- We need 200 a year of the piece that holds the belt's idler at the far end of a linear axis. It also ends the carriage's travel.
- Datum: the rail's end, on the middle line of a slot in the rail's side face, where the piece seats.
- Idler axle: an M5 screw 21 mm beyond the rail's end and 1.5 mm below the slot line.
- Held by a double slot nut with two M5 threads 20 mm apart, which slides in that slot.
- Belt tension is set here: the piece is pulled outward with 80 N in line with the axle, then clamped. It must stay nearly square while loose.
- The carriage plate, 14.5 to 17.5 mm above the slot line, must stop 38 mm inside the rail's end.
- Load: 125 N toward the rail in a jam, 10 mm in front of the seat.
- A cover slides over the outer end. Dry indoor use.

A flat 3 mm plate of 6061-T6, 75 x 40 mm, reaches from the carriage's stop to past the axle. Its upper edge stands 20 mm above the slot line, so its end meets the carriage plate.

The nut slides in the rail, so the plate needs round holes and no slots. The two screw holes are 5.1 mm, close on their M5 screws, because play there would let the loose plate turn under the pull. They and the axle hole are drilled in one jig after laser cutting. A 5 mm hole 10 mm beyond the axle, on the same line, takes the hook of a spring balance.

In a jam the plate bends under 125 × 11.5 = 1440 N mm. The weakest section, across a row of three holes, has 23.9 mm of width left and a modulus of 36 mm³. That gives about 40 MPa. Four of the six holes in those rows stay empty.

CAD program (CadQuery, mm):

```python
"""Idler plate. From the middle of the end that lies on the rail, 38 mm inside the rail's end.

+x points outward and +y up; the face at z = 3 seats on the rail.
"""

import cadquery as cq

RAIL_LENGTH = 500
MODULE = 20
M5_CLOSE = 5.1
M5_FREE = 5.5
LEAD_IN = 0.3
PLATE_T, PLATE_CORNER = 3, 3
GRID = 10
IDLER_PLATE_LENGTH, IDLER_PLATE_HEIGHT, IDLER_PLATE_LAP = 75, 40, 38
IDLER_PLATE_SCREW = 8  # first hole from the plate's end
IDLER_OVERHANG = 21  # axle beyond the rail's end
HOOK_HOLE, HOOK_AT = 5, 10  # beyond the axle, for the spring balance that tensions the belt
BELT_TOOTH = 1.14
PULLEY_D = 18.34
IDLER_D = 19
IDLER_X = RAIL_LENGTH + IDLER_OVERHANG
IDLER_PLATE_X = RAIL_LENGTH - IDLER_PLATE_LAP
IDLER_DROP = IDLER_D / 2 + BELT_TOOTH - PULLEY_D / 2  # keeps the upper run level
IDLER_AXLE = (IDLER_X - IDLER_PLATE_X, -IDLER_DROP)
IDLER_PLATE_HOLES = [(IDLER_PLATE_SCREW + k * MODULE, 0) for k in (0, 1)]

plate = (
    cq.Workplane("XY")
    .box(IDLER_PLATE_LENGTH, IDLER_PLATE_HEIGHT, PLATE_T, centered=(False, True, False))
    .edges("|Z")
    .fillet(PLATE_CORNER)
    .faces(">Z")
    .workplane(origin=(0, 0, 0))
    .pushPoints(IDLER_PLATE_HOLES)
    .hole(M5_CLOSE)  # close on their screws, so that the loose plate stays square
    .pushPoints([(x, y + dy) for x, y in IDLER_PLATE_HOLES for dy in (-GRID, GRID)])
    .hole(M5_FREE)
    .pushPoints([IDLER_AXLE])
    .hole(M5_CLOSE)
    .pushPoints([(IDLER_AXLE[0] + HOOK_AT, IDLER_AXLE[1])])
    .hole(HOOK_HOLE)
)

# lead-in for the axle on the rail's side, for the plate's screws on the other
plate = (
    plate.faces(">Z")
    .edges(cq.selectors.NearestToPointSelector((*IDLER_AXLE, PLATE_T)))
    .chamfer(LEAD_IN)
)
plate = (
    plate.faces("<Z")
    .edges("%CIRCLE")
    .filter(lambda edge: abs(edge.Center().y) < 0.01)
    .chamfer(LEAD_IN)
)

result = plate
```
